An electronics core of about 7 kg is lowered by hand, over a metre down and out of sight, onto the base plate of a mobile tower. Four guides on the plate must catch it and turn it to its place.

Requirements, from the core's axis and the plate's top:
- One guide each at 45, 135, 225 and 315 degrees, at radius 130 mm, over an M5 thread in the plate.
- The core's floor is a 3 mm aluminium disc, 250 mm across. Its rim has four round notches of 12.3 mm radius, centred on the guides.
- Catch the floor when it arrives up to 8 mm off.
- Leave it within 0.5 mm of its place, flat on the plate.
- Don't scrape the bare floor or jam on it.
- Dry, at room temperature; used at assembly and when a core is exchanged.
- 480 a year.

Sliding without scraping points to acetal, and a round shape that is the same from every side points to turning from bar.

The guide is a steep cone on a short cylinder. Its tip is 4 mm across. With a notch of 12.3 mm radius, the floor can arrive 10.3 mm off toward a guide and still land on the slope, where 8 is asked. The cone widens to 24 mm over 20 mm of height, steep enough for the core's own weight to slide it home.

The last 5 mm are cylindrical. The 3 mm floor ends up wholly on this land, with 0.3 mm of play all round, so the cone can't wedge it or hold it off the plate.

An M5 thread, 12 mm deep in the underside, takes a stud from the plate. Nothing stands on top for the floor to catch on.

CAD program (build123d, mm):

```python
"""Core guide, drawn about its own axis; z = 0 is the plate's top."""

from build123d import *

GUIDE_D = 24
GUIDE_TIP = 4
GUIDE_LAND = 5
GUIDE_H = 25
GUIDE_THREAD = 12
UP = (Align.CENTER, Align.CENTER, Align.MIN)

with BuildPart() as guide:
    with BuildSketch(Plane.XZ):
        Polygon((0, 0), (GUIDE_D / 2, 0), (GUIDE_D / 2, GUIDE_LAND), (GUIDE_TIP / 2, GUIDE_H), (0, GUIDE_H), align=None)
    revolve(axis=Axis.Z)
    Cylinder(5 / 2, GUIDE_THREAD, align=UP, mode=Mode.SUBTRACT)

result = guide.part
```
